A servo motor's rear shield closes its housing, holds the rear bearing and carries a brake. Take the housing's end face as zero, seen from behind with x to the right and y up. It is a 114 mm square with a channel for a mounting bolt in each corner, cut in to 38 mm from the axis both ways and rounded to 10 mm; the bore there is 107 mm for a depth of 9 mm, with four M5 threads at 49 and 32 mm from the axis, turned by quarters. The sliding bearing, 47 × 14 mm, starts 10 mm inside the housing; a wave washer 2.2 mm high presses on its rear with 150 N. The brake lies flat 10 mm behind zero, centred by a 42.1 mm recess 1.8 mm deep, on three M4 screws on a 79 mm circle, the first at 30 degrees. It passes on up to 12 N m and the heat of a 24 W coil, and its leads come through at radius 31.5, 102 degrees. A cover, 107.8 mm wide inside, fits behind with four M4 screws at 31 and 49 mm. The bearing carries 135 N; the joint must keep out splashes at about 120 °C. Yearly need: 3,000.

The shape is a plate with a hub, a spigot and two pilots, and 3,000 a year pay for a die, so it is cast in A380. Aluminium also carries the coil's heat outward.

Bearing seat and spigot are turned in one chucking, which keeps the bearing true to the housing. The seat is 47.02 mm, so the outer ring can slide, and a groove in it takes an O-ring against creep. A second groove on the spigot seals the housing.

To keep the casting's walls even, the space between hub and spigot is cored out to a 4 mm web, and pockets outside the spigot leave 3 mm. Three ribs tie hub to spigot and carry the bosses of the brake's screws, giving 12 mm of depth for the threads. The housing screws' heads sink 6.5 mm, below the cover's joint. Their holes and the cover's M4 threads open outside the spigot's O-ring, so each of these heads needs a 1 mm sealing ring under it, and each cover screw thread lock, or splashes reach the brake. Behind, a 42 mm pilot centres the brake and a 107.2 mm ring the cover.

The model, in build123d:

```python
"""Rear shield."""

import math
from build123d import *

CLEAR = {2.5: 2.9, 3: 3.4, 4: 4.5, 5: 5.5, 6: 6.6}
LEAD, BREAK = 0.5, 0.3  # lead-in chamfers, broken edges
SLIP = 0.02
SPIGOT_PLAY = 0.05
FLANGE_T = 12
TIE = (49, 32)  # one of the four screws into each end of the housing
BOSS_D = 8
RIB_T = 3
CORE_DRAFT = 3
DEEP_DRAFT = 2
POCKET_SQUARE, POCKET_BORE, POCKET_DEPTH, POCKET_TO, POCKET_WALL, POCKET_R = 110, 108.4, 7, 28, 1.8, 1  # cored under the housing's ends
SPIGOT_H = 8
RING_GROOVE_D = 104
RING_GROOVE_W = 2.7
RING_GROOVE_AT = 2.2
FRAME, HOUSING_L, SHOULDER, CHANNEL_R, EDGE_R = 114, 169, 38, 10, 2
STATOR_D = 107
SHIELD_AT, SHIELD_T, SHIELD_DRAFT = FLANGE_T + HOUSING_L, 10, 0.7
REAR_BEARING, REAR_BEARING_AT = (20, 47, 14), 171  # 6204
WAVE = (39.2, 46.6, 0.7, 2.2)  # bore, outside, sheet, working height; 110 to 170 N over the tolerances of the lengths
CREEP_GROOVE_D = 50.5
CREEP_GROOVE_AT = 5
REAR_HUB_D, REAR_HOLE_D, SHIELD_RING_D, SHIELD_WEB, SHIELD_BOSS_H = 54, 37, 101.6, 4, 2
SHIELD_SINK_D, SHIELD_SINK_H, COVER_PILOT_D, COVER_PILOT_BORE, COVER_PILOT_H = 9, 6.5, 107.2, 102, 3
WAY_R, WAY_ANGLE, WAY_D = 31.5, 102, 5.5  # the hole for the brake's leads
COVER_TIE = (31, 49)
BRAKE_CIRCLE = 79
BRAKE_FIRST = 30
BRAKE_PILOT_D = 42
BRAKE_PILOT_H = 1.5
UP = (Align.CENTER, Align.CENTER, Align.MIN)
DOWN = (Align.CENTER, Align.CENTER, Align.MAX)


def slope(degrees):
    return math.tan(math.radians(degrees))


def polar(r, degrees):
    return r * math.cos(math.radians(degrees)), r * math.sin(math.radians(degrees))


def circle_of(d, count, first=0):
    return [polar(d / 2, first + 360 * k / count) for k in range(count)]


def quarters(x, y):
    return [(x, y), (-y, x), (-x, -y), (y, -x)]


def outline(corners):
    """A flat face through corners (x, y) or (x, y, radius)."""
    with BuildSketch() as face:
        with BuildLine():
            Polyline(*[c[:2] for c in corners], close=True)
        make_face()
        for radius in sorted({c[2] for c in corners if len(c) > 2}):
            spots = [Vector(c[:2]) for c in corners if c[2:] == (radius,)]
            fillet([v for v in face.vertices() if any((Vector(v) - s).length < 1e-6 for s in spots)], radius)
    flat = face.face()
    return flat if flat.normal_at().Z > 0 else -flat


def half_section(corners):
    """The same as (radius, z), ready to revolve."""
    return Plane.XZ * outline(corners)


def frame_corners(inset=0.0):
    """The outline of shield and cover: a square with a channel for the mounting bolts in each corner."""
    flat, step = FRAME / 2 - inset, SHOULDER - inset
    return [(*quarters(x, y)[k], r) for k in range(4) for x, y, r in ((flat, step, EDGE_R), (step, step, CHANNEL_R + inset), (step, flat, EDGE_R))]


def spigot_corners(root, way):
    """A spigot into the housing, from its root to its tip, with the O-ring's groove."""
    r, groove = (STATOR_D - SPIGOT_PLAY) / 2, RING_GROOVE_D / 2
    steps = [(r, 0), (r, RING_GROOVE_AT), (groove, RING_GROOVE_AT), (groove, RING_GROOVE_AT + RING_GROOVE_W), (r, RING_GROOVE_AT + RING_GROOVE_W), (r, SPIGOT_H - LEAD), (r - LEAD, SPIGOT_H)]
    return [(x, root + way * z) for x, z in steps]


def web(r0, r1, height):
    """A drafted rib along x, standing on z = 0."""
    with BuildPart() as rib:
        top = RIB_T / 2 - height * slope(CORE_DRAFT)
        extrude(Plane.YZ.offset(r0) * outline([(-RIB_T / 2, 0), (RIB_T / 2, 0), (top, height), (-top, height)]), r1 - r0)
    return rib.part


def post(d, height, draft=CORE_DRAFT):
    """A drafted boss, d across at its top."""
    with BuildPart() as boss:
        Cone(d / 2 + height * slope(draft), d / 2, height, align=UP)
    return boss.part


def rim_pockets(z, way, holes, diagonal):
    """Pockets between the spigot and the housing's outline that keep a casting's walls even; holes: (place, diameter)."""
    with BuildSketch(Plane.XY.offset(z)) as plan:
        Rectangle(POCKET_SQUARE - 2 * POCKET_R, POCKET_SQUARE - 2 * POCKET_R)
        add(outline(frame_corners(1 + POCKET_R)) if diagonal else Rectangle(FRAME, 2 * POCKET_TO, mode=Mode.PRIVATE) + Rectangle(2 * POCKET_TO, FRAME, mode=Mode.PRIVATE), mode=Mode.INTERSECT)
        Circle(POCKET_BORE / 2 + POCKET_R, mode=Mode.SUBTRACT)
        for xy, d in holes:
            with Locations(xy):
                Circle(d / 2 + POCKET_WALL + POCKET_R, mode=Mode.SUBTRACT)
    with BuildPart() as pockets:
        for face in plan.sketch.faces().filter_by(lambda f: f.area > 3):
            extrude(Face(face.outer_wire().offset_2d(POCKET_R)), POCKET_DEPTH, dir=(0, 0, way), taper=CORE_DRAFT)
    return pockets.part


REAR_HUB_END = REAR_BEARING_AT - SHIELD_AT
WAVE_SEAT = REAR_HUB_END + REAR_BEARING[2] + WAVE[3]
REAR_SEAT_R = (REAR_BEARING[1] + SLIP) / 2
REAR_BORE = [(REAR_SEAT_R + LEAD, REAR_HUB_END), (REAR_SEAT_R, REAR_HUB_END + LEAD), (REAR_SEAT_R, WAVE_SEAT), (REAR_HOLE_D / 2, WAVE_SEAT), (REAR_HOLE_D / 2, SHIELD_T + BRAKE_PILOT_H)]
SHIELD_BACK = [(REAR_HOLE_D / 2, SHIELD_T + BRAKE_PILOT_H), (BRAKE_PILOT_D / 2 - BREAK, SHIELD_T + BRAKE_PILOT_H), (BRAKE_PILOT_D / 2, SHIELD_T + BRAKE_PILOT_H - BREAK), (BRAKE_PILOT_D / 2, SHIELD_T)]
COVER_PILOT = [(COVER_PILOT_BORE / 2, SHIELD_T), (COVER_PILOT_BORE / 2, SHIELD_T + COVER_PILOT_H), (COVER_PILOT_D / 2 - LEAD, SHIELD_T + COVER_PILOT_H), (COVER_PILOT_D / 2, SHIELD_T + COVER_PILOT_H - LEAD), (COVER_PILOT_D / 2, SHIELD_T)]
BRAKE_SCREWS = circle_of(BRAKE_CIRCLE, 3, BRAKE_FIRST)
LEAD_WAY = polar(WAY_R, WAY_ANGLE)

floor = SHIELD_T - SHIELD_WEB
lean = (floor - REAR_HUB_END) * slope(DEEP_DRAFT)
with BuildPart() as shield:
    extrude(outline(frame_corners()), SHIELD_T, taper=SHIELD_DRAFT)
    # spigot and bearing hub in front, pilots for brake and cover behind
    revolve(half_section([(0, 0), *spigot_corners(0, -1), (BRAKE_CIRCLE / 2, -SPIGOT_H), (BRAKE_CIRCLE / 2, REAR_HUB_END), (0, REAR_HUB_END)]), Axis.Z)
    revolve(half_section([*SHIELD_BACK, (REAR_HOLE_D / 2, SHIELD_T)]), Axis.Z)
    revolve(half_section(COVER_PILOT), Axis.Z)
    # cored out between hub and spigot, with ribs and the brake's bosses
    revolve(half_section([(REAR_HUB_D / 2, REAR_HUB_END), (REAR_HUB_D / 2 + lean, floor, 1), (SHIELD_RING_D / 2 - lean, floor, 1), (SHIELD_RING_D / 2, REAR_HUB_END)]), Axis.Z, mode=Mode.SUBTRACT)
    with Locations(*[Location((0, 0, floor), (0, 0, BRAKE_FIRST + 120 * k)) * Rot(180, 0, 0) for k in range(3)]):
        add(web(REAR_HUB_D / 2, SHIELD_RING_D / 2 + 0.5, floor))
        with Locations((BRAKE_CIRCLE / 2, 0)):
            add(post(BOSS_D, floor + SHIELD_BOSS_H))
    add(rim_pockets(0, 1, [(xy, SHIELD_SINK_D) for xy in quarters(*TIE)] + [(xy, CLEAR[4]) for xy in quarters(*COVER_TIE)], False), mode=Mode.SUBTRACT)
    with Locations((*LEAD_WAY, SHIELD_T)):
        Cylinder(WAY_D / 2, SHIELD_WEB, align=DOWN, mode=Mode.SUBTRACT)
    revolve(half_section([(0, REAR_HUB_END), *REAR_BORE, (0, SHIELD_T + BRAKE_PILOT_H)]), Axis.Z, mode=Mode.SUBTRACT)
    with Locations((0, 0, REAR_HUB_END + CREEP_GROOVE_AT)):
        Cylinder(CREEP_GROOVE_D / 2, RING_GROOVE_W, align=UP, mode=Mode.SUBTRACT)
    with Locations(*[(x, y, SHIELD_T) for x, y in BRAKE_SCREWS + quarters(*COVER_TIE)]):
        Cylinder(4 / 2, SHIELD_T + SHIELD_BOSS_H, align=DOWN, mode=Mode.SUBTRACT)  # M4, through
    with Locations(*[(x, y, SHIELD_T) for x, y in quarters(*TIE)]):
        Cylinder(CLEAR[5] / 2, SHIELD_T, align=DOWN, mode=Mode.SUBTRACT)
        Cylinder(SHIELD_SINK_D / 2, SHIELD_SINK_H, align=DOWN, mode=Mode.SUBTRACT)

result = shield.part
```
